Inside a resin metering pump, one gear is driven from outside and turns a second one. You are designing the second, with its shaft.

Its mate has 17 teeth of module 1.5 and 20 degrees, on an axis 25.5 mm away. The pocket is 28.5 mm in diameter and 32 mm deep between its end faces. Beyond each face is a bush of 12.01 mm bore and 10 mm length, which sits in a 16 mm hole and starts 2 mm behind the face. The hole behind it is 13 mm in diameter and ends 14.5 mm from the face. Total end play should be about 0.06 mm, because leakage past the ends spoils the metering.

The pump turns at up to 212 rpm. Liquid pushes the gear sideways, at 25 bar when the relief valve opens and at 90 bar should that valve stick. The resin is the only lubricant. Quantity: 400 a year.

Gear and shaft are one piece of 16MnCr5, turned, hobbed, case-hardened and ground. A separate gear on a 12 mm shaft would add a joint that can leak and work loose.

The teeth copy the mate's: 17 of module 1.5. They are thinned by 0.1 mm for backlash. The tip diameter is 28.38 mm, which leaves 0.06 mm to the pocket wall all round. The gear is 31.94 mm wide, which gives the 0.06 mm end play in the 32 mm pocket.

Each journal is 11.96 mm in diameter, with 0.05 mm of play in its bush, and 13 mm long, so it ends 1.5 mm short of the hole's bottom.

At 90 bar the side force is at most 9 × 28.4 × 32 = 8.2 kN, or 4.1 kN on each bush. With 5.5 mm from the bush's middle to the fillet's end, the journal bends at 134 MPa. A 1.5 mm fillet eases the step into the gear and still clears the bush. Centre holes in both ends carry the shaft for grinding.

CAD program (CadQuery, mm):

```python
"""Driven gear."""

from math import atan2, cos, pi, radians, sin, sqrt, tan
import cadquery as cq

MODULE, GEAR_TEETH, BACKLASH, POCKET_L, SIDE_PLAY, TIP_PLAY = 1.5, 17, 0.1, 32, 0.03, 0.12
GEAR_X, POCKET_D = MODULE * GEAR_TEETH / 2, MODULE * (GEAR_TEETH + 2)  # 7.5 cm3 a turn
JOURNAL_D = 11.96
JOURNAL_L = 13
SHAFT_CHAMFER, JOURNAL_FILLET, CENTRE_L = 0.8, 1.5, 2.5


def polar(r, angle):
    return (r * cos(angle), r * sin(angle))


shaft_start, shaft_end = -POCKET_L - JOURNAL_L, JOURNAL_L

base, root, tip = GEAR_X * cos(radians(20)), GEAR_X - 1.25 * MODULE, (POCKET_D - TIP_PLAY) / 2
half = (pi * MODULE / 2 - BACKLASH) / (2 * GEAR_X) + tan(radians(20)) - radians(20)
rolls = [sqrt((tip / base) ** 2 - 1) * k / 4 for k in range(5)]
flank = [(base * sqrt(1 + u * u), half - u + atan2(u, 1)) for u in rolls]  # radius, angle

# shaft with chamfered ends and centre holes
journal_r, centre_r = JOURNAL_D / 2, CENTRE_L * tan(radians(30))
shaft = (
    cq.Workplane("XZ")
    .polyline([
        (0, shaft_start + CENTRE_L),
        (centre_r, shaft_start),
        (journal_r - SHAFT_CHAMFER, shaft_start),
        (journal_r, shaft_start + SHAFT_CHAMFER),
        (journal_r, shaft_end - SHAFT_CHAMFER),
        (journal_r - SHAFT_CHAMFER, shaft_end),
        (centre_r, shaft_end),
        (0, shaft_end - CENTRE_L),
    ])
    .close()
    .revolve(360, (0, 0), (0, 1))
)

# toothed wheel
pitch = 2 * pi / GEAR_TEETH
wheel = cq.Workplane("XY", origin=(0, 0, -SIDE_PLAY)).moveTo(*polar(root, -half))
for k in range(GEAR_TEETH):
    mid = k * pitch
    rising = [polar(r, mid - a) for r, a in flank]
    falling = [polar(r, mid + a) for r, a in reversed(flank)]
    wheel = (
        wheel.lineTo(*rising[0])
        .spline(rising[1:], includeCurrent=True)
        .threePointArc(polar(tip, mid), falling[0])
        .spline(falling[1:], includeCurrent=True)
        .lineTo(*polar(root, mid + half))
        .threePointArc(polar(root, mid + pitch / 2), polar(root, mid + pitch - half))
    )
wheel = (
    wheel.close()
    .extrude(2 * SIDE_PLAY - POCKET_L)
    .edges("|Z")
    .filter(lambda e: sqrt(e.Center().x ** 2 + e.Center().y ** 2) < root + 0.01)
    .fillet(0.3 * MODULE)
)

result = (
    shaft.union(wheel)
    .edges("%CIRCLE")
    .filter(lambda e: abs(e.radius() - journal_r) < 0.01 and -POCKET_L < e.Center().z < 0)
    .fillet(JOURNAL_FILLET)
)
```
